- This part joins a leg support tube to the post head of an ankle trainer and lets its slope be set in 5 degree steps.
- Datum: the horizontal tilt axis, zero at the middle of the post's barrel.
- The barrel is 44 mm across, from -30 to +30. It has two 18 mm plain bushes, at -29 to -21 and +21 to +29. Its face at -30 has 72 radial teeth with 90 degree grooves, between radius 18.5 and 22.
- The stainless support tube, 31.75 mm outside, leaves square to the axis at -54.
- An M10 screw clamps a spindle on this part's far end, at +29, with 15 kN. A hand nut on the spindle, M16 x 1.5, bears on the barrel's end at +30 and holds the teeth together.
- Two hardened 6 mm pins stand out toward the barrel at radius 14.5, on a line square to the tube. They end the tilt, and one holds a spring.
- To change the slope, the part moves 1.5 mm away from the barrel.
- Worst load: 220 N m about the axis, from 500 N on the calf cradle, up to 437 mm out along the tube.
- 100 a year.

One turned piece of 304 does three jobs: tube socket, tooth ring and pivot. Made in one, the pivot stays square to the toothed face, and the steel welds to the stainless tube.

The pivot is 17.96 mm for the 18 mm bushes and ends at +29. Its M10 thread is 20 deep, two diameters, because 304 is softer than the screw.

The body is 44 mm across, like the barrel. The tube's seat is a 32 mm pocket whose floor lies 15 mm from the axis. That is where the tube's sides leave the round bar, so the weld can run all round.

The 72 teeth match the barrel's. 220 N m at about 20 mm radius is 11 kN, or 153 N a tooth. Their 45 degree flanks also push the faces apart, so the lock depends on the hand clamp and has to be tested. The crests overlap by 0.6 mm, so 1.5 mm of travel frees them.

Both pins are pressed into reamed holes 15.5 deep.

CAD program (CadQuery, mm):

```python
"""Sleeve."""

import math
import cadquery as cq

TUBE_Y = -54  # support tube, beside the post
PITCH = {3: 0.5, 4: 0.7, 5: 0.8, 6: 1, 8: 1.25, 10: 1.5}
BARREL_D = 44
BARREL_HALF = 30
SEAT_DEPTH = 15
PILOT_D = 18
FACE_TEETH = 72
TEETH_R = 18.5
TOOTH_CREST = 0.3
TOOTH_RUN_OUT = 2
SLEEVE_END, DRAW_THREAD = -77, 20
TILT_PIN_R = 14.5
TILT_PIN_TIGHT = 5.98
TILT_PIN_DEEP = 15.5
TUBE_SEAT = 32


def hole(place, d, depth):
    """Down from the work plane."""
    return place.circle(d / 2).extrude(-depth)


def tap_drill(d):
    return round(d - PITCH[d] + 0.01, 1)


def tapped(body, place, d, depth):
    """A blind thread, drilled two pitches deeper."""
    return body.cut(hole(place, d, depth)).cut(hole(place, tap_drill(d), depth + 2 * PITCH[d]))


def reamed(body, place, d, depth):
    """A blind dowel hole, drilled a millimetre deeper."""
    return body.cut(hole(place, d, depth)).cut(hole(place, round(d - 0.2, 1), depth + 1))


TOOTH_PITCH = 360 / FACE_TEETH
GROOVE_ROOT = [(TEETH_R - TOOTH_RUN_OUT, TOOTH_CREST)] + [(r, -r * math.tan(math.radians(TOOTH_PITCH / 4))) for r in (TEETH_R, BARREL_D / 2 + 1)]
TILT_PINS = [(0, -TILT_PIN_R), (0, TILT_PIN_R)]


def tooth_groove():
    """A 90 degree groove that deepens outward, so that the flanks of both faces bear all along."""
    top = TOOTH_CREST + 0.05
    sections = [
        cq.Wire.makePolygon([(r, 0, root), (r, top - root, top), (r, root - top, top)], close=True)
        for r, root in GROOVE_ROOT
    ]
    return cq.Solid.makeLoft(sections, True)


def face_teeth(body, z):
    groove = tooth_groove()
    grooves = (
        cq.Workplane("XY", origin=(0, 0, z))
        .polarArray(0, 0, 360, FACE_TEETH)
        .eachpoint(lambda loc: groove.moved(loc), True)
    )
    return body.cut(grooves)


SLEEVE_FACE, SLEEVE_TIP = TOOTH_CREST - BARREL_HALF, BARREL_HALF - 1

sleeve = (
    cq.Workplane("XY", origin=(0, 0, SLEEVE_END))
    .circle(BARREL_D / 2)
    .extrude(SLEEVE_FACE - SLEEVE_END)
    .faces("<Z")
    .edges()
    .chamfer(1.2)
    .faces(">Z")
    .workplane()
    .circle(PILOT_D / 2 - 0.02)
    .extrude(SLEEVE_TIP - SLEEVE_FACE)
    .faces(">Z")
    .edges()
    .chamfer(0.6)
)
sleeve = tapped(sleeve, cq.Workplane("XY", origin=(0, 0, SLEEVE_TIP)), 10, DRAW_THREAD)
sleeve = sleeve.cut(
    cq.Workplane("YZ", origin=(-BARREL_D / 2, 0, TUBE_Y))
    .circle(TUBE_SEAT / 2)
    .extrude(BARREL_D / 2 - SEAT_DEPTH)
)
sleeve = reamed(
    sleeve,
    cq.Workplane("XY", origin=(0, 0, SLEEVE_FACE)).pushPoints(TILT_PINS),
    TILT_PIN_TIGHT,
    TILT_PIN_DEEP,
)
sleeve = face_teeth(sleeve, -BARREL_HALF)

result = sleeve
```
